A 460 V motor has a steel core with 18 slots full of enamelled copper wire. Each slot needs a lining that keeps wire and steel apart. Radii are from the motor's axis.
- Slot: 34 mm long, 4.7 mm wide at radius 24.2 mm and 8.5 mm wide at radius 35 mm, with 1.2 mm corners. It opens to the bore through a 2.2 mm mouth.
- Wire: 288 turns of 0.335 mm copper, which need most of the slot's 70 mm². Beyond the core the coils spread sideways, starting 3 mm from its end faces.
- A separate wedge closes the mouth once the wire is in. It lies inside the lining and reaches out to radius 28 mm.
- Lining and winding are baked into one block. The housing round them may reach about 100 °C.
- 108,000 a year, for 6,000 motors.

The lining must insulate but take little room from the copper. I use polyester film 0.25 mm thick. Its cut width is about 26 mm, so it fills 26 x 0.25 = 6.5 mm², or 9% of the slot. Blanks are cut on a steel-rule die and folded hot into a trough that follows the slot's wall.

The trough is 39 mm long and stands 2.5 mm out of the core at each end. Cut flush, it would let the wire bend over the sharp edge of the steel. Any more than 3 mm would run into the spreading coils.

It is open toward the bore, so the wire can go in. Its edges end at radius 25.6 mm, on the straight part of the slot's sides and just clear of the rounded inner corners. The wedge reaches to 28 mm and so laps 2.4 mm inside each edge, which leaves no bare steel beside the wire.

CAD program (CadQuery, mm):

```python
"""Slot liner."""

import cadquery as cq

CORE_H = 34
SLOT_R = (24.2, 35)
SLOT_W = (4.7, 8.5)
SLOT_CORNER = 1.2
FILM_T = 0.25
FILM_OUT = 2.5
LINER_R = 25.6


def core_slot(radii, widths, inset=0):
    (inner, outer), (narrow, wide) = radii, (w / 2 for w in widths)
    slot = (
        cq.Workplane("XY", origin=(0, 0, -FILM_OUT))
        .polyline([(inner, -narrow), (outer, -wide), (outer, wide), (inner, narrow)])
        .close()
    )
    if inset:
        slot = slot.offset2D(-inset)
    return slot.extrude(CORE_H + 2 * FILM_OUT).edges("|Z").fillet(SLOT_CORNER - inset)


keep = (
    cq.Workplane("YZ", origin=(LINER_R, 0, 0))
    .rect(2 * SLOT_W[1], 4 * CORE_H)
    .extrude(SLOT_R[1])
)

film = core_slot(SLOT_R, SLOT_W).cut(core_slot(SLOT_R, SLOT_W, FILM_T)).intersect(keep)

result = film
```
